The control box on a stacker's mast has a screwed door, which carries a screen and buttons. The box is 2 mm sheet steel, too thin for a thread, so each corner of the door needs something to screw into.

- Door: 3 mm thick, lying against the box's front edge.
- Screw: M6 x 16, its axis 15 mm from the inside of the box's side wall.
- The part stays on that wall for good. The box is 210 mm deep.
- The door is opened for service for years, and the mast shakes.
- Number a year: 400.

This calls for a solid thread with a long weld on thin sheet. A piece of 30 mm square bar in S235 does it: half its side is 15 mm, so with the thread in the middle the bar lies flat against the wall and needs no spacer.

The M6 thread is 16 mm deep. Through a 3 mm door the screw engages 13 mm, more than twice its diameter, which stands up to repeated opening. The tap drill goes 3 mm deeper.

The bar is 55 mm long. The hole ends 19 mm from the front, so the welds can lie behind it and don't distort the thread. The length also spreads the door's shaking over more of the 2 mm wall.

Sawing, one drilled hole and a tap are all it takes.

The model, in FreeCAD:

```python
"""Lug."""

import FreeCAD as App
import Part
from FreeCAD import Vector

PITCH = {3: 0.5, 4: 0.7, 5: 0.8, 6: 1, 8: 1.25, 10: 1.5, 12: 1.75, 16: 2}  # ISO 261 coarse
LUG = (30, 55)


def bore(shape, d, z0, z1):
    return shape.cut(Part.makeCylinder(d / 2, z1 - z0, Vector(0, 0, z0)))


def tapped(shape, m, depth):
    """Blind tapped hole in the top face: the thread, and the tap drill three pitches deeper."""
    shape = bore(shape, m, -depth, 0)
    return bore(shape, round(m - PITCH[m] + 0.01, 1), -depth - 3 * PITCH[m], 0)


side, length = LUG
lug = Part.makeBox(side, side, length, Vector(-side / 2, -side / 2, -length))
lug = tapped(lug, 6, 16)

result = lug
Part.show(result)
```
